The moulded hood over a treadmill's flywheels has to be fixed to the deck's side tubes, one fixing piece on each side. Take the tube's top face as the datum for height. The tube is 40 mm high with 3 mm corner radii, and your part is fixed permanently to its outer face.

The hood's inner wall hangs 2.3 mm outside that face at its lower rim and leans inward by 1 degree as it rises, which leaves 2.1 mm at its screw holes. Its lower rim is 7 mm above the datum. Two 4.5 mm holes in the hood lie 15 mm above the datum and 83 mm apart along the tube, for 4.2 mm tapping screws driven from outside. The hood comes off for service. A pivot bush 20 mm across stands 18 mm out of the tube's outer face. Its centre is 20 mm below the datum and, along the tube, between the two holes, 7 mm from one of them.

A shoe may knock the hood sideways with 100 N. Indoor use. 40,000 pieces a year.

A flat plate is enough, since tube face and hood wall are nearly in one plane. It is 2 mm DC01, which nearly fills the 2.1 mm behind the hood at the screws and gives the tapping screws metal to cut into. At the plate's upper edge the gap is down to 2.0 mm, so the powder coat, some 0.1 mm thick, presses on the hood's wall there, and the moulded wall gives by that much. It is stamped in one stroke, welded to the tube and powder coated with the frame.

The plate is 107 mm long and 31 high. It laps the tube by 8 mm, of which 5 lie on the flat below the corner radius, and stands 23 mm above the top face. Its lower edge passes 2 mm above the pivot bush. The 3.3 mm pilot holes are 83 mm apart, with 12 mm to each end and 8 to the upper edge.

A knock of 100 N at the screws bends it over 18 mm, from the start of the tube's radius: 1,800 N mm over 71 mm3, or 25 MPa. Corners are rounded to 3 mm.

The model, in OpenSCAD:

```openscad
// Hood tab. X is the height from the tube's middle, 20 mm below its top face; Y runs along the tube, and Z outward from its outer face.

$fn = 96;

hood_screw_x = 35;
hood_screws = [189, 272];
tab_t = 2;
tab_low = 12;
tab_high = 43;
tab_l = 107;
tab_z = (hood_screws[0] + hood_screws[1]) / 2;
corner_r = 3;
screw_d = 3.3;
eps = 0.01;

difference() {
    linear_extrude(tab_t)
        translate([(tab_low + tab_high) / 2, 0])
            offset(r = corner_r)
                square([tab_high - tab_low - 2 * corner_r, tab_l - 2 * corner_r], center = true);

    for (z = hood_screws)
        translate([hood_screw_x, z - tab_z, -eps])
            cylinder(d = screw_d, h = tab_t + 2 * eps);
}
```
